Fixed round a robot's shoulder axis, this part turns a spring's push into lift for the arm. It sits on a reducer: body 140 mm across, and a flange face (the datum) with twelve 6.6 mm through holes for M6 screws on a 158 mm circle, the top two 15° either side of upright. A plate 164 mm across turns with the arm from 17 mm above that face, its 112 mm middle from 16. A roller, 72 mm across and 28 wide, centred 10 mm above the face, circles with the arm up to 125° each way. With the arm upright its centre is 125 mm from the axis and the spring presses with 16.2 kN, rising by 265 N/mm over at most 39 mm. Wanted are no torque upright and about 530 N m level. The arm's casting slides over it with a 258 mm opening. Yearly need: 300.

A plain disc set off-centre does it: radius 113 mm, its centre 24 mm below the axis. With the arm level the roller has moved 22 mm, the spring presses with 22.0 kN, and 22.0 x 24 = 528 N m. At 125° the travel is 36.5 mm, inside the 39.

The full disc would reach 137 mm from the axis and foul the 129 mm radius of the opening. I cut it flat at 87 mm, which brings it down to 128; the roller stops 11 mm short of the flat.

At 25.9 kN on 20 mm of width the contact pressure is about 1300 MPa. So the part is 42CrMo4, milled from a laser-cut blank, with its track induction hardened to 54 HRC and ground. Its bore fits the reducer's body and takes the side force. A 4 mm recess clears the turning plate. Only ten screws are used, because the crown on top is just 19 mm wide.

The part in OpenSCAD (millimetres):

```openscad
// Cam.

$fn = 96;

PLAY = 0.04;
FLANGE_SCREWS = 12;

// size 40
LARGE_PCD = 158;
LARGE_BODY = 140;

CAM_R = 113;
CAM_THROW = 24;
CAM_T = 20;
CAM_FLAT = 87;
CAM_RECESS = 4;
CAM_RECESS_R = 85;
CAM_GRIP = 7;
CAM_CLAMPS = [[-78, -72], [78, -72]];  // holes that hold it on the mill
CLEAR_M6 = 6.6;
HEAD_M6 = 10;

RIM_FN = 360;
eps = 0.01;

function polar(r, degrees) = [r * cos(degrees), r * sin(degrees)];

// None lies under the track's thin crown.
function cam_screws() = [
    for (k = [0 : FLANGE_SCREWS - 1])
        let (p = polar(LARGE_PCD / 2, (k + 0.5) * 360 / FLANGE_SCREWS))
        if (p.y < LARGE_BODY / 2) p
];

module cam_holes() {
    for (p = cam_screws())
        translate(p) {
            translate([0, 0, -1])
                cylinder(d = CLEAR_M6, h = CAM_T);
            translate([0, 0, CAM_GRIP])
                cylinder(d = HEAD_M6 + 1, h = CAM_T - CAM_RECESS - CAM_GRIP + eps);
        }
}

module cam_clamp_holes() {
    for (p = CAM_CLAMPS)
        translate([p.x, p.y, -1])
            cylinder(d = CLEAR_M6, h = CAM_T + 2);
}

module cam_outline() {
    difference() {
        translate([0, -CAM_THROW])
            circle(CAM_R, $fn = RIM_FN);
        translate([0, -CAM_FLAT - CAM_R])  // the roller never comes here
            square([3 * CAM_R, 2 * CAM_R], center = true);
        circle(d = LARGE_BODY + PLAY, $fn = RIM_FN);
    }
}

// An eccentric on the shoulder: the farther the arm leans, the more it lifts the roller.
// Its rim stands round the edge of the turning plate. Here z = 0 is the reducer's flange
// face that it sits on, and y points up.
module cam() {
    difference() {
        linear_extrude(CAM_T)
            cam_outline();
        translate([0, 0, CAM_T - CAM_RECESS])
            cylinder(r = CAM_RECESS_R, h = CAM_RECESS + eps, $fn = RIM_FN);
        cam_holes();
        cam_clamp_holes();
    }
}

cam();
```
